Two battery straps, up to 20 mm wide and 1.5 mm thick, pass crosswise under a quadcopter's top plate and up round the pack. With the pack off they must not drop onto the circuit boards or slip out, and this part, one per craft and 1,000 a year, keeps them in place. It hangs under the 2 mm plate from three M2 x 6 countersunk thread-forming screws on the centreline, the second 41 mm and the third 79.5 mm behind the first; electronics begin 4.5 mm below the plate, and the tightened straps pull up against the plate, not on this part.

The straps load the plate, so the holder only has to guide them. Soft TPU suits that: it does not crack in a crash, and thread-forming screws bite straight into it without nuts.

It is a bar 6.5 mm wide and 2 mm thick, with three round bosses that hold it 2 mm off the plate. A 1.5 mm strap slides through with 0.5 mm to spare. Between the bosses the openings are about 35 and 33 mm long, so a 20 mm strap can be shifted to balance the pack. The total height of 4 mm stays above the electronics.

The part is moulded with all its draft one way, 1 degree on the bar and 3 on the bosses, so a plain two-part mould releases it. The 1.6 mm pilot holes run right through, which gives the M2 threads the full 4 mm of grip.

The part in build123d (millimetres):

```python
"""Strap holder. Hangs under the top plate; a battery strap runs through each of its two gaps.

Drawn as it hangs: z = 0 is the bar's underside, and the bosses meet the plate at z = 4.
The craft's rear lies toward +y, and the first screw is at y = -26.5.
"""

from build123d import *

STRAP_SCREWS = [(0, -26.5), (0, 14.5), (0, 53)]
STRAP_BAR_W, STRAP_BAR_T, STRAP_GAP, STRAP_PILOT = 6.5, 2, 2, 1.6

with BuildPart() as holder:
    with BuildSketch():
        SlotCenterPoint((0, (STRAP_SCREWS[0][1] + STRAP_SCREWS[-1][1]) / 2), STRAP_SCREWS[-1], STRAP_BAR_W)
    extrude(amount=STRAP_BAR_T, taper=1)
    with BuildSketch(Plane.XY.offset(STRAP_BAR_T)):
        with Locations(*STRAP_SCREWS):
            Circle(STRAP_BAR_W / 2 - 0.4)
    extrude(amount=STRAP_GAP, taper=3)
    with Locations(*STRAP_SCREWS):
        Hole(STRAP_PILOT / 2)

result = holder.part
```
